This plate is the floor of a small walking robot's head, 100 a year for dry classrooms; measured from its centre, x forward, it carries 4 mm walls on an 80 x 80 mm outline, the side walls with 5 mm tabs at x ±24 and the front and rear walls with 10 mm necks at y ±20 that spread beneath it. Two servo cases, 22.8 x 12.2 mm, pass through it shaft down, centred at x 7.3, y ±29.7, with ears above it whose M2 holes are 27.8 mm apart along x; each brings 0.18 N·m of twist and 0.12 N·m of sideways tipping. It also holds M2.5 standoffs at (-13.2, ±29.3) and (6.8, ±20) and a battery 42 mm wide and 12.5 mm thick, centred at x 18.5, that must come out by hand, and lets a lead bundle of 12.1 x 3.9 mm rise at x -31.

Everything here is an opening in a flat plate, so I laser-cut it from 4 mm birch plywood, with no tooling.

The servo windows are 23.3 x 12.7 mm, 0.25 mm clear on each side, and the ears rest on the wood at both ends of them. Tipping pries each servo over the edge of its ears, 6.1 mm from the screw line: 0.12 / 0.0061 = 20 N, or 10 N a screw. That is light for M2, so plain 2.2 mm holes do. They leave only 1.15 mm of wood to the window, but the screws clamp the ears down and do not pull toward it.

The wall notches are open at the edges and 4 mm deep, so walls slide in from outside. Two slots of 3 x 11 mm, flush with the battery's faces, take a 10 mm strap that opens by hand. The lead slot is 16 x 5 mm with round ends, so the plugs pass one at a time.

The model, in CadQuery:

```python
"""Floor."""

import cadquery as cq

T = 4  # birch plywood; every notch and mortise follows the sheet's measured thickness
FIT = 0.15  # play of a glued tab in its notch or mortise
M2_HOLE, M25_HOLE = 2.2, 2.9  # clearance holes
SERVO_L, SERVO_W = 22.8, 12.2
SERVO_AXIS = 6.1  # shaft from the lead's end of the case
SERVO_MID = SERVO_AXIS - SERVO_L / 2
EAR_PITCH = 27.8
HEAD = 80
TEE_NECK = 10
TEE_AT = 20
FLOOR_TAB_W, FLOOR_TAB_X = 5, 24
SWIVEL_X, SWIVEL_Y = 2, 29.7
WINDOW_PLAY = 0.5  # round the servos in the floor
EAR_HOLES = [(SWIVEL_X - SERVO_MID + k * EAR_PITCH / 2, side * SWIVEL_Y) for side in (-1, 1) for k in (-1, 1)]
LEAD_SLOT_X, LEAD_SLOT_L, LEAD_SLOT_W = -31, 16, 5  # in the floor
STRAP_W = 10
STRAP_SLOT = 3
RIGHT, LEFT = -1, 1
BOARD_HOLES = [(x, side * y) for x, y in ((-13.2, 29.3), (6.8, 20)) for side in (RIGHT, LEFT)]
CELL_T = 12.5
CELL_X = 18.5


floor = (
    cq.Workplane("XY")
    .rect(HEAD, HEAD)
    .extrude(T)
    # Notches one sheet deep, centred on an edge that runs along X or Y.
    .rarray(2 * FLOOR_TAB_X, HEAD, 2, 2)
    .rect(FLOOR_TAB_W + FIT, 2 * T)
    .cutBlind(T)
    .rarray(HEAD, 2 * TEE_AT, 2, 2)
    .rect(2 * T, TEE_NECK + FIT)
    .cutBlind(T)
    .pushPoints([(SWIVEL_X - SERVO_MID, side * SWIVEL_Y) for side in (RIGHT, LEFT)])
    .rect(SERVO_L + WINDOW_PLAY, SERVO_W + WINDOW_PLAY)  # 9 g servo
    .cutBlind(T)
    .pushPoints([(LEAD_SLOT_X, 0)])
    .slot2D(LEAD_SLOT_L, LEAD_SLOT_W, 90)
    .cutBlind(T)
    .pushPoints([(CELL_X + k * (CELL_T + STRAP_SLOT) / 2, 0) for k in (-1, 1)])
    .rect(STRAP_SLOT, STRAP_W + 1)  # for the cell's strap
    .cutBlind(T)
    .pushPoints(EAR_HOLES)
    .circle(M2_HOLE / 2)
    .cutBlind(T)
    .pushPoints(BOARD_HOLES)
    .circle(M25_HOLE / 2)
    .cutBlind(T)
)

result = floor
```
